- Keeps a hand against the flat underside of a 400 g appliance while the user moves it over bedding. Hands up to 30 mm thick must slip under it.
- Datum: the middle of that flat outer face, z into the appliance.
- Two slots through the wall, 2.6 mm wide and 25.8 mm long, are centred at x = ±44 mm. Their inner ends open at z = 2.7 mm into pockets 5.6 mm wide and 33 mm long.
- A steel pin of 2 × 32 mm lies across each pocket, its axis at z = 4.4 mm, and can't pass the slot.
- Between uses the appliance stands on this face, so whatever lies outside adds to its height.
- It touches skin and is wiped clean.
- One per appliance, 50,000 a year.

A strap that must lie flat and still admit a hand has to stretch. Soft silicone of about 30 Shore A does that, is kind to skin and wipes clean.

The band is 25 mm wide and only 1.5 mm thick, since the appliance stands on it. Over a hand 30 mm thick and some 85 mm wide, taken as an oval, its 88 mm span grows to about 126 mm, or 43 %. At a modulus of 1.1 MPa and 37.5 mm², rubber stretched so far pulls with 1.1 / 3 × (1.43 − 1 / 1.43²) × 37.5, or some 13 N. Both ends stand nearly upright beside the hand, so together they press it with about 26 N, against 4 N of weight. That holds firmly but is snug: whether the thickest hands slip under easily must be tried on a sample before the mould is cut.

Each end turns up through its slot into an eye of 4.2 mm, its bore moulded 0.1 mm under the pin's diameter. Empty, the eye flattens to 2.3 mm and can be drawn through the 2.6 mm slot. With the pin inside it can't come back, so no screw or glue is needed. The strap is pressed on edge in its fitted shape, which lets the mould part across the width.

The model, in CadQuery:

```python
"""Hand strap. About the middle of the strap's own outer face, 1.5 mm outside the appliance's; z runs into the appliance. Of 30 Shore A, it lies flat and stretches over the hand with a pull of about 13 N; a pin in each eye bridges the appliance's slot."""

import cadquery as cq

SEAM = 24  # the appliance's seam, above the strap's outer face; STRAP_SEAT and STRAP_PIN_Z are measured from it
STRAP_W, STRAP_T, STRAP_X = 25, 1.5, 44
STRAP_SEAT = -19.8
STRAP_EYE_D = 4.2
STRAP_GRIP = 0.1
STRAP_PIN_D = 2
STRAP_PIN_Z = STRAP_SEAT + 1.7
SIDES = (1, -1)

eye, out, inside = SEAM + STRAP_PIN_Z, STRAP_X + STRAP_T / 2, STRAP_X - STRAP_T / 2
centres = [(s * STRAP_X, eye) for s in SIDES]
eyes = cq.Workplane("XZ").pushPoints(centres).circle(STRAP_EYE_D / 2).extrude(STRAP_W / 2, both=True)
pins = cq.Workplane("XZ").pushPoints(centres).circle((STRAP_PIN_D - STRAP_GRIP) / 2).extrude(STRAP_W / 2, both=True)
strap = (
    cq.Workplane("XZ")
    .polyline([(-out, 0), (out, 0), (out, eye), (inside, eye), (inside, STRAP_T), (-inside, STRAP_T), (-inside, eye), (-out, eye)])
    .close()
    .extrude(STRAP_W / 2, both=True)
    .faces("<Z")
    .edges("|Y")
    .fillet(STRAP_T)
    .union(eyes)
    .cut(pins)
)

result = strap
```
